On a rover's wheel hub, this cap keeps the outer bearing in place and mud out of it.

Requirements, with the housing's end face as datum:
- The housing's nose is 60 mm across, with a 42 mm bore and three M4 threads, 10 deep, on a 51 mm circle.
- The bearing's outer ring, 42 mm outside, lies 2 mm inside the bore and must be held there.
- A shaft seal 30 × 40 × 7 is to be carried, concentric with the bore. Its lip runs on a 30 mm hub that turns at 80 rpm.
- The wheel's flange turns 19 mm outboard of the datum. Six motor screws on a 70 mm circle must stay within reach past the cap.
- Mud, water and dust outside, grease inside.
- Four caps a year.

The cap must put the seal on the bearing's axis and press on the outer ring alone. I turn it from 6061 tube. A spigot of 41.94 mm fits the 42 mm bore and reaches in to the ring. Its 36 mm bore stays clear of the turning hub. A spigot of just 2 mm wouldn't surely press on the ring: each of the hub's two bearings may be 0.12 mm narrow, which leaves up to 0.24 mm of play, and the sealant's film adds to it. So the spigot is drawn 2.4 mm long, with stock for facing. Before the cap is finished, I measure the ring's depth in its own housing, face the spigot to 0.02 to 0.05 mm more than that, 2.29 mm at most for such narrow bearings, and break its edge again; the sealant fills the gap at the housing's face.

The seal sits in a 40 mm seat, 7 deep, on a ledge that stops it when it is pressed in. The ledge lies 1 mm outboard of the housing's face, so the cap ends at 8 mm, well short of the wheel's flange. The outside is 60 mm like the nose, so a driver passes it to the motor's screws.

Three 4.5 mm holes on the 51 mm circle leave 3.2 mm of metal toward the seal. An M4 × 16 screw then has 8 mm of thread. The joint is bedded on flange sealant, which needs no groove.

The model, in OpenSCAD:

```openscad
// Seal cap.

$fn = 192;

NOSE_D = 60;
WHEEL_BEARING = [20, 42, 12];  // 6004-2RS
WHEEL_SPACER = 10;
BEARING_AT = 69;
BEARING_END = BEARING_AT + 2 * WHEEL_BEARING[2] + WHEEL_SPACER;
NOSE_END = BEARING_END + 2;
CAP_T = 8;
CAP_PCD = 51;
CAP_SCREWS = 3;
SEAL = [30, 40, 7];  // DIN 3760
SPIGOT_STOCK = 0.4;  // faced off until the spigot is 0.02 to 0.05 longer than the ring's measured depth
CLEAR = 4.5;  // M4

spigot = WHEEL_BEARING[1] / 2 - 0.03;
tip = BEARING_END - NOSE_END - SPIGOT_STOCK;
floor_z = CAP_T - SEAL[2];
eps = 0.01;

// Half the section of the cap, as (r, z), with its chamfers
module half_section() {
    polygon([
        [18, tip],
        [spigot - 0.4, tip], [spigot, tip + 0.4],
        [spigot, 0],
        [NOSE_D / 2 - 0.3, 0], [NOSE_D / 2, 0.3],
        [NOSE_D / 2, CAP_T - 0.3], [NOSE_D / 2 - 0.3, CAP_T],
        [SEAL[1] / 2 + 0.5, CAP_T], [SEAL[1] / 2, CAP_T - 0.5],
        [SEAL[1] / 2, floor_z],
        [18, floor_z]
    ]);
}

difference() {
    rotate_extrude() half_section();

    for (i = [0 : CAP_SCREWS - 1])
        rotate([0, 0, i * 360 / CAP_SCREWS])
            translate([CAP_PCD / 2, 0, -eps])
                cylinder(d = CLEAR, h = CAP_T + 2 * eps);
}
```
